- Carries one wheel of a toy robot and takes its drive; 400,000 a year.
- Positions run outward from the toy's middle, in mm.
- 11.4: end of another pin's seat; stay clear.
- Up to 13.6: inner plastic bearing, bore 2.55.
- 13.9 to 16: clutch disc, bore 2.33, pressed on from the inner end and needing an exact stop at 16.
- 16 to 18.4: gear turning freely, bore 3.12.
- 24.4: outer end of a spring, 5.2 across, pushing outward with 10 N.
- 25.7 to 33.7: outer plastic bearing in the case wall, bore 3.15.
- 34.3 to 42.5: wheel hub, blind bore 2.96, pressed on.
- Tyre centre at 39, its edge 27.5 from the axis; the toy's side, at about 33, stops a tilted wheel. A child may pull the wheel with 90 N in any direction; it must not come off.
- Torque up to 60 mN m.

Start with the pull. Across the axle, 90 N at the tyre has a lever of 39 − 33.7 = 5.3 mm to the bearing's mouth. On a 3 mm shaft that gives 477 / 2.65 = 180 MPa, which suits cold-headed C10C steel. Outward at the tyre's edge, 90 x 27.5 / 2.65 = 930 MPa bends it until the wheel meets the body; to be tested. Along the axle, a collar 5.2 mm across and 1 mm thick stops against the inside of the case after 0.3 mm. The same collar is the spring's seat. It keeps the axle in the case, but only the press keeps the hub on the axle. There 0.04 mm of interference in an ABS boss 6.5 mm across gives about 15 MPa on 74 mm², so 220 N of grip at a friction of 0.2. ABS relaxes; if half is lost, 110 N is left against 90 N. That is thin, so aged wheels are to be pull-tested too.

The inner end steps down to 2.4 mm. The step at 16 is the stop for the clutch disc, and 60 mN m gives only 22 MPa of shear in the thinner part.

At this volume the axle is headed from wire: the collar is upset and the thin end extruded. Both press seats are then knurled against turning. Zinc plating keeps off rust.

The part in build123d (millimetres):

```python
"""Half axle. Knurled where the clutch dog is pressed up to its shoulder, and where the wheel hub is pressed on."""

from build123d import *

DOG_X = (13.9, 16)
AXLE_D, AXLE_END_D, AXLE_X, AXLE_COLLAR_X, AXLE_COLLAR_D = 3, 2.4, (12.1, 42.5), (24.4, 25.4), 5.2


def axle_profile():
    r, end, collar = AXLE_D / 2, AXLE_END_D / 2, AXLE_COLLAR_D / 2
    (inner, outer), (low, high) = AXLE_X, AXLE_COLLAR_X
    return [(0, inner), (end - 0.2, inner), (end, inner + 0.2), (end, DOG_X[1]), (r, DOG_X[1]), (r, low), (collar - 0.2, low), (collar, low + 0.2), (collar, high - 0.2), (collar - 0.2, high),
            (r, high), (r, outer - 0.3), (r - 0.3, outer), (0, outer)]


with BuildPart() as axle:
    with BuildSketch(Plane.XZ):
        Polygon(*axle_profile(), align=None)
    revolve()

result = axle.part
```
